To close the open long face of a 130 × 440 × 640 mm battery case, a removable cover is needed that also laps a little way down both sides, where the chassis' walls end 17.5 mm below the cover's outer face. Measured from the front edge (y) and the middle of the 440 mm width (z), M4 threads wait in the sides 10 mm below that face at y 33, 208, 383 and 558, and under the face at y 9.5, z 172, −16 and −187, and at y 71 and 131, z ±100, where two shelves carrying 17.8 kg cartridges are held. An M5 earth stud sits in the side at z −220, y 618.7, 10 mm below the face; nothing may stand proud, since the case slides into a rack and into close-fitting feet. Use is indoors, and 4,000 are made a year.

The cover is a shallow U of 1.2 mm DC01, turret punched, braked and powder coated. Its sides come down 17.2 mm, which leaves a seam of 0.3 mm to the chassis, enough for the bends' tolerance and the coating.

All fifteen screws sit flush. A head of 8 mm over a 5 mm hole with a 120° cone needs 0.87 mm of depth, so it stays within the sheet; a 90° cone would need 1.5 mm.

Eight screws hold the sides and three the front edge. The four at z ±100 tie the large flat face to the shelves, so that it braces them and they keep its front from drumming. Behind y 131 no screw ties it to them, and those 509 mm can still drum.

The earth stud's 5 mm hole is in the side. Coating is masked there and in the countersinks, so that the stud's joint is bare metal.

CAD program (CadQuery, mm):

```python
"""Cover. x = 0 is the middle of the case's 130 mm width: the outer face is at x = -65, and the sides run from it toward +x. y and z are the brief's."""

import cadquery as cq

WIDTH, HEIGHT, DEPTH = 130, 440, 640
T = 1.2
OUT_X, OUT_Z = WIDTH / 2, HEIGHT / 2
SEAM_X = -47.5
SEAM_GAP = 0.3
SCREW_SINK = (8, 5, 120)
STUD = 5
STOP_Y = 581.4
STOP_FLANGE = 31
REAR_FLANGE = 15
BOND_Y = (STOP_Y + STOP_FLANGE + DEPTH - REAR_FLANGE) / 2  # midway between the flanges of two cross walls inside the case, which the stud must clear
SIDES = (1, -1)

RIM_SCREWS = [(-55, 33 + 175 * i) for i in range(4)]
FRONT_SCREWS = [(z, 9.5) for z in (172, -16, -187)]
SHELF_SCREW_YS, SHELF_SCREW_Z = (71, 131), 100
SHELF_SCREWS = [(s * SHELF_SCREW_Z, y) for s in SIDES for y in SHELF_SCREW_YS]


def block(x0, x1, height, radius):
    """Block over the full depth, rounded along the two long edges of its face on -x."""
    return (
        cq.Workplane("XY")
        .box(x1 - x0, DEPTH, height, centered=(False, False, True))
        .edges("|Y and <X")
        .fillet(radius)
        .translate((x0, 0, 0))
    )


def sinks(body, plane, points, sink):
    return (
        body.copyWorkplane(cq.Workplane(plane))
        .pushPoints(points)
        .cskHole(sink[1], sink[0], sink[2], depth=2 * T)
    )


edge = SEAM_X - SEAM_GAP
cover = block(-OUT_X, edge, HEIGHT, 2 * T).cut(block(-OUT_X + T, edge, HEIGHT - 2 * T, T))

for s in SIDES:
    wall = cq.Plane(origin=(0, 0, s * OUT_Z), xDir=(1, 0, 0), normal=(0, 0, s))
    cover = sinks(cover, wall, [(x, s * y) for x, y in RIM_SCREWS], SCREW_SINK)

front = cq.Plane(origin=(-OUT_X, 0, 0), xDir=(0, 0, 1), normal=(-1, 0, 0))
cover = sinks(cover, front, FRONT_SCREWS + SHELF_SCREWS, SCREW_SINK)

earth_stud = (
    cq.Workplane("XY", origin=(-55, BOND_Y, -OUT_Z))
    .circle(STUD / 2)
    .extrude(3 * T, both=True)
)
cover = cover.cut(earth_stud)

result = cover
```
